We need the small toothed wheel that takes a gearmotor's drive to a pool robot's roller. The motor's shaft passes a water seal and must not be bent by the belt. Along the motor's axis, from the robot's mid-plane, mm:

- Seal housing: ends at 146.
- Shaft: 8 diameter, two flats 6 apart, ends at 160, tapped M4 for a 12 long screw.
- Chassis boss: 20.2 diameter from 168.7 to 181, holding a plain bush of bore 14, 166 to 181.
- Loose guide ring on that boss: 168.7 to 169.7, 33 diameter.
- Belt: XL, 12.7 wide, centred at 176.7. It drives a 36-tooth wheel at half the motor's speed.
- A second belt's edge runs at 186.5.

Peak torque 1.5 N m, 90 rpm, both directions. It runs in pool water. The yearly need is 40,000.

Half speed at a 36-tooth wheel means 18 teeth here. At the belt's pitch radius of 14.55 mm, 1.5 N m is a pull of about 103 N, and the shaft's seal must not feel it.

So the wheel is a cup that reaches back over the chassis boss. Its hub, 13.95 mm across, runs in the bush, and the belt's centre at 176.7 lies within the bush's length. The motor's shaft is meant to carry only torque, through a bore with two flats, whose play narrows from 0.34 mm at the mouth to about 0.07.

The hub has no draft where it runs in the bush. With draft all along, it would narrow from 13.92 mm at the bush's outer end to 13.63 at the inner end, and bear only at 181. The pull acts 4.3 mm further in and would lean on the shaft's end at 160 with about 103 x 4.3 / 21 = 21 N. So the hub is straight from the web to 166 and narrows only beyond the bush. The pull then acts within the length that bears, and the hub's play of 0.05 mm is taken up before the bore's 0.07. Acetal shrinks away from the steel round the hub, so this short straight length still leaves the mould.

Acetal gives clean moulded teeth and runs wet. The cup's 21.3 mm inside clears the boss and leaves about 2 mm under the tooth grooves. A 3 mm web joins cup and hub.

A 33 mm flange on the outer end, finishing at 185.5, guides the belt there; the loose ring does so at the open end. Drafted teeth therefore leave the mould straight. The M4 screw seats inside the hub at 163.

The model, in CadQuery:

```python
"""Motor pulley. A cup over the chassis's boss. Its hub runs in a bush right under the belt, which is there to keep the belt's pull off the gearmotor's shaft."""

import math
import cadquery as cq

LEAN = 0.6
WALL = 3.0
CLEAR = {2.9: 3.2, 3: 3.4, 3.5: 3.9, 4: 4.5, 4.2: 4.6}
XL = (5.08, 0.776, 0.254, 1.27, 0.693, 1.285)
DRIVE_SMALL = 18
PINION_HUB_D, PINION_IN, PINION_SEAT, PINION_TEETH_X, PINION_OUT, PINION_FLANGE_D = 14, 147, 163, 170, 185.5, 33
PINION_BOSS_D = 20.2
PINION_BUSH_IN = 166  # the bush's inner end
MOTOR_FACE_X = 125
GEAR_SHAFT_L = 35
SHAFT_D = 8
SHAFT_FLAT = 3


def slope(angle):
    return math.tan(math.radians(angle))


def pitch_r(belt, teeth):
    return belt[0] * teeth / (2 * math.pi)


def nose(z, d):
    """What a lead-in of 45 degrees takes off an end that points to -Z, and is d across at z."""
    return turned((d / 2, z), (d / 2 + 4, z + 4), (d / 2 + 4, z))


def turned(*corners):
    """A profile (radius, z) revolved about Z."""
    return cq.Workplane("XZ").polyline(corners).close().revolve(360, (0, 0, 0), (0, 1, 0))


def toothed(belt, teeth, z, more=0):
    """A pulley's outline at that height, with a groove on +X."""
    pitch, back, land, high, tip, root = belt
    r = pitch_r(belt, teeth) - land + 0.04 + more
    tip, root = tip + 0.1 - more, root + 0.4 - more
    bottom = r - high - 0.24
    # The groove's side, v = k * u + c, meets the circle at (u, v)
    k = (root - tip) / (r + 0.41 - bottom)
    c = tip - k * bottom
    u = (math.sqrt(r**2 * (1 + k**2) - c**2) - k * c) / (1 + k**2)
    v = k * u + c

    def at(x, y, i):
        a = 2 * math.pi * i / teeth
        return x * math.cos(a) - y * math.sin(a), x * math.sin(a) + y * math.cos(a)

    wheel = cq.Workplane("XY", origin=(0, 0, z)).moveTo(u, -v)
    for i in range(teeth):
        wheel = (
            wheel.lineTo(*at(bottom, -tip, i))
            .lineTo(*at(bottom, tip, i))
            .lineTo(*at(u, v, i))
            .threePointArc(at(r, 0, i + 0.5), at(u, -v, i + 1))
        )
    return wheel.close().val()


def toothed_rim(belt, teeth, start, end):
    """Teeth with draft, from the flange at start down to the open end, where a chamfer leads them into the belt."""
    rim = cq.Solid.makeLoft([toothed(belt, teeth, start), toothed(belt, teeth, end, (end - start) * slope(LEAN))], True)
    return cq.Workplane(obj=rim).cut(nose(end, 2 * (pitch_r(belt, teeth) - belt[2] - 1)))


def d_shape(z, d, flat):
    """A round shaft's outline at that height, with a flat on both sides."""
    y = math.sqrt((d / 2) ** 2 - flat**2)
    return (
        cq.Workplane("XY", origin=(0, 0, z))
        .moveTo(flat, -y)
        .lineTo(flat, y)
        .threePointArc((0, d / 2), (-flat, y))
        .lineTo(-flat, -y)
        .threePointArc((0, -d / 2), (flat, -y))
        .close()
    )


def pinion_recess():
    head, bore = 9 / 2, CLEAR[4] / 2
    return turned(
        (0, PINION_OUT),
        (head, PINION_OUT),
        (head - (PINION_OUT - PINION_SEAT) * slope(LEAN), PINION_SEAT),
        (bore, PINION_SEAT),
        (bore, PINION_IN),
        (0, PINION_IN),
    )


web, cup = PINION_OUT - WALL, PINION_BOSS_D + 1.1
flange = cq.Workplane("XY", origin=(0, 0, PINION_OUT - 2)).circle(PINION_FLANGE_D / 2).extrude(2)
cavity = turned(
    (0, PINION_TEETH_X),
    (cup / 2, PINION_TEETH_X),
    (cup / 2 - (web - PINION_TEETH_X) * slope(LEAN), web),
    (0, web),
)

# The hub is straight through the bush, so that it bears on the bush's whole length, and has draft only beyond it
hub_r = (PINION_HUB_D - 0.05) / 2
hub = turned(
    (0, PINION_IN),
    (hub_r - (PINION_BUSH_IN - PINION_IN) * slope(0.55), PINION_IN),
    (hub_r, PINION_BUSH_IN),
    (hub_r, web),
    (0, web),
)

shaft = d_shape(PINION_IN, SHAFT_D + 0.34, SHAFT_FLAT + 0.17).extrude(MOTOR_FACE_X + GEAR_SHAFT_L - PINION_IN, taper=LEAN)

# A lead-in of 45 degrees at the mouth of the shaft's hole
mouth = SHAFT_FLAT + 0.4
funnel = turned((0, PINION_IN), (mouth + 1.2, PINION_IN), (mouth - 0.3, PINION_IN + 1.5), (0, PINION_IN + 1.5))

result = (
    toothed_rim(XL, DRIVE_SMALL, PINION_OUT - 2, PINION_TEETH_X)
    .union(flange)
    .cut(cavity)
    .union(hub)
    .cut(shaft)
    .cut(funnel)
    .cut(nose(PINION_IN, PINION_HUB_D - 2))
    .cut(pinion_recess())
)
```
